Under the 0.8 mm stainless top, aluminised inside, of a stirrer's hotplate, this part spreads 600 W from a tubular heater evenly, at up to 340 °C, and carries 250 N onto three legs. From the plate's axis and down from the top's inner face, the top is 133.4 mm across inside, with a rim 6.2 mm deep whose lower end must hang free to drip; the 6.5 mm heater lies 5.2 mm down on a 44 mm radius, open 26° to each side of the front, where its ends turn down. The 8 mm legs, with M4 screws, end 10.7 mm down on a 54 mm radius, 120° apart, one at the rear; two sensors of 3.5 × 16 × 1.6 mm go between the heater's ends, an earth lead needs an M4 screw, a 70 mm insulation disc lies 6.2 mm down at the centre, and 15,000 are needed yearly.

Even heat needs thick, conductive metal in full contact with heater and top. I die-cast aluminium A380 into the top and round the heater, so there is no clamped joint to loosen. The melt alloys with the top's aluminised inner face, which bonds the two; from bare steel it would shrink away. Conductivity times thickness is 96 × 5 = 480, against 16 × 0.8 = 13 for the steel alone.

The middle is 5 mm thick, which leaves 1.2 mm of air over the insulation disc. Outside the heater it thins to 3.4 mm, so 2.8 mm of the top's rim hangs free to drip; at 5 mm only 1.2 mm would.

A rib wraps the heater in about 2 mm of metal. Three 9 mm bosses for the legs and one for the earth screw are tied to it. Their M4 threads are 7.8 mm deep and blind, so they never reach the top. The load adds 83 N / 31 mm² = 2.7 MPa at each leg, which is little even for hot aluminium.

The sensor pockets are cast 1.9 mm deep into the plate itself, between the heater's ends.

CAD program (build123d, mm):

```python
"""Spreader, about the plate's axis: z is up, the top's inner face is at z = 85.2, and the front is toward -Y."""

from math import cos, radians, sin, tan
from build123d import *

DRAFT = 1.5
ROD_M = 10
ROD_PITCH = 1.5
PITCH = {3: 0.5, 4: 0.7, ROD_M: ROD_PITCH}
PLATE_D = 135
PLATE_Z = 86
PLATE_EDGE_R = 4
PLATE_H = 7
SKIN = 0.8
SPREADER_T, SPREADER_RIM_T, RIB_W, RIB_Z, BOSS_D, BOSS_THREAD = 5, 3.4, 10.5, 74.5, 9, 7.8
HEATER_D, HEATER_R, HEATER_Z, HEATER_GAP, ELBOW_R, COLD_END_Z = 6.5, 44, 80, 26, 7.5, 69.5  # gap: degrees to each side
LEG_R = 54
LEG_ANGLES = (90, 210, 330)
BOND_R = 55
BOND_ANGLE = 35
SENSOR = (3.5, 16, 1.6)
SENSORS = [(-2.75, -42), (2.75, -42)]
LEGS = [(LEG_R * cos(radians(a)), LEG_R * sin(radians(a))) for a in LEG_ANGLES]
PLATE_BOND, PAN_BOND = [(side * BOND_R * sin(radians(BOND_ANGLE)), -BOND_R * cos(radians(BOND_ANGLE))) for side in (1, -1)]
ELBOW = Rot(0, 0, HEATER_GAP) * Pos(-ELBOW_R, -HEATER_R)
COLD_ENDS = [(side * ELBOW.position.X, ELBOW.position.Y) for side in (-1, 1)]
SPREADER_Z = PLATE_Z - SKIN - SPREADER_T
SENSOR_Z = SPREADER_Z + 0.3
UP = (0, 0, 1)
HANGING = (Align.CENTER, Align.CENTER, Align.MAX)


def taper(d, h, draft=DRAFT):
    """A boss or pin, d across at z = 0, that widens toward z = h."""
    with BuildPart() as part:
        with BuildSketch(Plane.XZ):
            Polygon((0, 0), (d / 2, 0), (d / 2 + abs(h) * tan(radians(draft)), h), (0, h), align=None)
        revolve(axis=Axis.Z)
    return part.part


def tapped(m, depth):
    """A blind thread from z = 0 upward, with its tap drill's run-out."""
    core, end = (m - PITCH[m]) / 2, depth + 1.5 * PITCH[m]
    with BuildPart() as part:
        with BuildSketch(Plane.XZ):
            Polygon((0, 0), (m / 2, 0), (m / 2, depth), (core, depth), (core, end), (0, end + 0.6 * core), align=None)
        revolve(axis=Axis.Z)
    return part.part


def plate_form(inset=0, drop=0):
    """The outside of the plate, or of what lies inset within it."""
    with BuildPart() as part:
        with Locations((0, 0, PLATE_Z - inset)):
            Cylinder(PLATE_D / 2 - inset, PLATE_H - inset + drop, align=HANGING)
        fillet(part.edges().sort_by(Axis.Z)[-1], PLATE_EDGE_R - inset)
    return part.part


def make_heater():
    """Bought: a sheathed ring, its cold ends turned down and sealed with glass."""
    with BuildPart() as heater:
        with BuildLine() as path:
            ends = [Line((x, y, COLD_END_Z), (x, y, HEATER_Z - ELBOW_R)) for x, y in COLD_ENDS]
            bends = [TangentArc(end @ 1, (side * HEATER_R * sin(radians(HEATER_GAP)), -HEATER_R * cos(radians(HEATER_GAP)), HEATER_Z), tangent=UP)
                     for side, end in zip((-1, 1), ends)]
            ThreePointArc(bends[0] @ 1, (0, HEATER_R, HEATER_Z), bends[1] @ 1)
        with BuildSketch(Plane(ends[0] @ 0)):
            Circle(HEATER_D / 2)
        sweep(path=path.wire())
    return heater.part


def spreader_casting():
    """Cast into the plate top and round the heater."""
    rim, root = PLATE_Z - SKIN - SPREADER_RIM_T, PLATE_Z - SKIN - 2
    with BuildPart() as spreader:
        add(plate_form(SKIN))
        split(bisect_by=Plane.XY.offset(rim))
        with Locations((0, 0, SPREADER_Z)):
            add(taper(2 * HEATER_R + 2, root - SPREADER_Z, 60))
        with BuildSketch(Plane.YZ.rotated((0, 0, HEATER_GAP + 180))) as rib:
            with Locations((HEATER_R, RIB_Z)):
                Trapezoid(RIB_W + 1.2, root - RIB_Z, 86, rotation=180, align=(Align.CENTER, Align.MAX))
            fillet(rib.vertices().group_by(Axis.Y)[0], 3)
        revolve(axis=Axis.Z, revolution_arc=360 - 2 * HEATER_GAP)
        with BuildPart() as elbows:
            with BuildSketch(Plane(ELBOW * Pos(ELBOW_R / 2, 0, HEATER_Z - ELBOW_R))):
                SlotCenterToCenter(ELBOW_R, RIB_W + 0.5)
            extrude(amount=root - HEATER_Z + ELBOW_R, taper=-4)
            fillet(elbows.edges().group_by(Axis.Z)[0], 1.5)
            mirror(about=Plane.YZ)
        with BuildSketch(Plane.XY.offset(RIB_Z)):  # bosses, tied to the rib
            for at in map(Vector, [*LEGS, PLATE_BOND]):
                SlotCenterPoint(at - at.normalized() * BOSS_D / 2, at, BOSS_D)
        extrude(amount=root - RIB_Z, taper=-4)
        with BuildSketch(Plane.XY.offset(SENSOR_Z + SENSOR[2])):
            with Locations(*[(x, y + SENSOR[1] / 2 - 2) for x, y in SENSORS]):
                RectangleRounded(SENSOR[0] + 0.3, SENSOR[1] + 0.3, 0.8)
        extrude(amount=-SENSOR[2] - 1, taper=-3, mode=Mode.SUBTRACT)
        add(make_heater(), mode=Mode.SUBTRACT)
    return spreader.part


with BuildPart() as spreader:
    add(spreader_casting())
    with Locations(*[(*at, RIB_Z) for at in [*LEGS, PLATE_BOND]]):
        add(tapped(4, BOSS_THREAD), mode=Mode.SUBTRACT)

result = spreader.part
```
